Design the rotating body of a sealed acid pump: it moves the liquid and encloses the magnet that drives it. Zero is the seat of the front bearing's collar; distances run toward the motor.

- Duty: 60 L/min at 8.5 m head, 2,900 rpm, anticlockwise seen from the inlet.
- Chamber: 103.5 mm bore, rear wall at 9 mm.
- A separate shroud closes the vanes. Its inner face is at -4.5 mm, with grooves 1 mm deep for their tips.
- Magnet ring: 22 mm bore, 50 mm outside, from 24 to 69 mm, with two notches 6 × 1.5 mm in its front face. A plastic liner already covers its bore and its rear face, up to 71 mm; its central boss, 24 mm across, runs on to 73 mm. Thin ring-shaped ribs on the liner fuse with the plastic moulded over them: one 18 mm across and 2 mm high in front, two 32 and 42 mm across and 1 mm high behind.
- The fixed shell round the magnet has a bore of at least 56.1 mm; leave 1 mm for liquid.
- Front bearing: 16.09 mm outside for 9 mm, then a 15 mm tail to 14 mm, with a flat 6.5 mm from the axis.
- A fixed spindle, 9.9 mm across, runs right through the body.
- The coupling slips at an estimated 2.4 N m.
- Dilute acids, 0 to 80 °C; no wetted metal, no glue.
- 6,000 a year.

Head sets the diameter. At 94 mm the tip runs at 14.3 m/s, and u²/2g gives 10.4 m near shut-off, which leaves a margin over 8.5 m for losses.

Glass-filled polypropylene suits the acids. It is injection moulded over the lined magnet, so no glued joint meets the liquid. The skin is 2 mm thick outside the magnet and wraps over the liner's rear face. At 54 mm across, the capsule keeps just over 1 mm of liquid to the shell. Plastic fills the magnet's two notches and carries the torque. In the neck, 22 mm outside and 16 mm inside at the bearing, 2.4 N m causes only 1.6 MPa of shear.

Six backward-curved vanes stand straight along the mould's pull. A closed wheel would trap the core, hence the separate shroud. The vanes are 5.5 mm high: 4.5 mm for the flow and 1 mm to melt into the shroud's grooves by ultrasonic welding.

The bearing's seat is bored to 16 mm after moulding, for a press fit, and a moulded flat behind it keys the tail.

CAD program (CadQuery, mm):

```python
"""Impeller. The second shot: vanes, back plate, neck, and the skin that wraps round the liner's rear face and seals the magnet in."""

from math import cos, radians, sin
import cadquery as cq

IMPELLER_X, IMPELLER_D, PLATE_T, VANES, VANE_H, VANE_T, VANE_SEAT = 75, 94, 3, 6, 4.5, 3, 1
CAMBER = ((18.5, 0), (32, 42), (IMPELLER_D / 2 - 2, 83))  # radius and angle of three points of a vane
BUSH_D = 16
BUSH_SEAT = 10
BUSH_FLAT = 6.5
BUSH_L = 14
NOTCH = (6, 1.5)
MAGNET_X = 99
MAGNET_L = 45
DRIVEN_ID = 22
DRIVEN_OD = 50
SKIN = 2
CAPSULE_END_X = MAGNET_X + MAGNET_L + 2 * SKIN
UP = (True, True, False)


def polar(r, angle):
    return r * cos(radians(angle)), r * sin(radians(angle))


def turned(*corners):
    """A body about z, from its half section (r, z)."""
    return cq.Workplane("XZ").polyline(corners).close().revolve(360, (0, 0, 0), (0, 1, 0))


def ring(bore, d, length, z=0):
    return turned((bore / 2, z), (d / 2, z), (d / 2, z + length), (bore / 2, z + length))


def make_vane(width):
    """A backward-curved vane, for anticlockwise rotation as seen from the inlet."""
    start, middle, tip = (polar(*p) for p in CAMBER)
    return (
        cq.Workplane("XY")
        .moveTo(*start)
        .threePointArc(middle, tip)
        .offset2D(width / 2)
        .extrude(-VANE_H - VANE_SEAT, taper=0.6)
    )


def make_driven_magnet():
    notches = cq.Workplane("XY").box(2 * DRIVEN_OD, *NOTCH, centered=UP)
    return ring(DRIVEN_ID, DRIVEN_OD, MAGNET_L).cut(notches)  # the capsule keys into these notches


def bush_pocket(depth):
    """The hole through the impeller, from one end: a bored seat, then a moulded flat that keys the sleeve bearing."""
    mouth, key = BUSH_D / 2 - 0.2, BUSH_FLAT + 0.1
    flat = cq.Workplane("XY", origin=(0, key + 2, BUSH_SEAT + 1)).box(BUSH_D, 4, depth, centered=UP)
    seat = turned((0, 0), (BUSH_D / 2 + 0.5, 0), (BUSH_D / 2, 0.5), (BUSH_D / 2, BUSH_SEAT + 0.5), (0, BUSH_SEAT + 0.5))
    return (
        turned((0, 0), (mouth, 0), (mouth - 0.2, BUSH_L + 1), (key - 0.1, BUSH_L + 1), (key - 0.35, depth), (0, depth))
        .cut(flat)
        .union(seat)
    )


def melt_rib(r, z, rise):
    """A thin ring on the first shot, which the second melts into."""
    return turned((r - 0.8, z), (r + 0.8, z), (r + 0.3, z + rise), (r - 0.3, z + rise))


def liner_body():
    back, end = MAGNET_L + SKIN, MAGNET_L + 2 * SKIN
    return (
        turned((0, 0), (DRIVEN_ID / 2, 0), (DRIVEN_ID / 2, MAGNET_L), (DRIVEN_OD / 2, MAGNET_L), (DRIVEN_OD / 2, back), (12, back), (11.5, end), (0, end))
        .union(melt_rib(9, 0, -SKIN))
        .union(melt_rib(16, back, SKIN / 2))
        .union(melt_rib(21, back, SKIN / 2))
    )


magnet, end, neck, skin = MAGNET_X - IMPELLER_X, CAPSULE_END_X - IMPELLER_X, DRIVEN_ID / 2, DRIVEN_OD / 2 + SKIN
impeller = (
    turned((0, 0), (IMPELLER_D / 2 - 0.05, 0), (IMPELLER_D / 2, PLATE_T - 0.5), (neck, PLATE_T + 0.5), (neck, magnet - SKIN - 0.8),
           (skin, magnet - SKIN), (skin, end), (0, end))
    .edges("%CIRCLE").filter(lambda e: abs(e.radius() - neck) < 0.01).fillet(2)  # both ends of the neck
    .edges("%CIRCLE").filter(lambda e: abs(e.radius() - skin) < 0.01).fillet(1.5)  # both ends of the skin
    .cut(make_driven_magnet().translate((0, 0, magnet)))
    .cut(liner_body().translate((0, 0, magnet)))
)

vane = make_vane(VANE_T)
for i in range(VANES):
    impeller = impeller.union(vane.rotate((0, 0, 0), (0, 0, 1), i * 360 / VANES))

result = impeller.cut(bush_pocket(magnet))
```
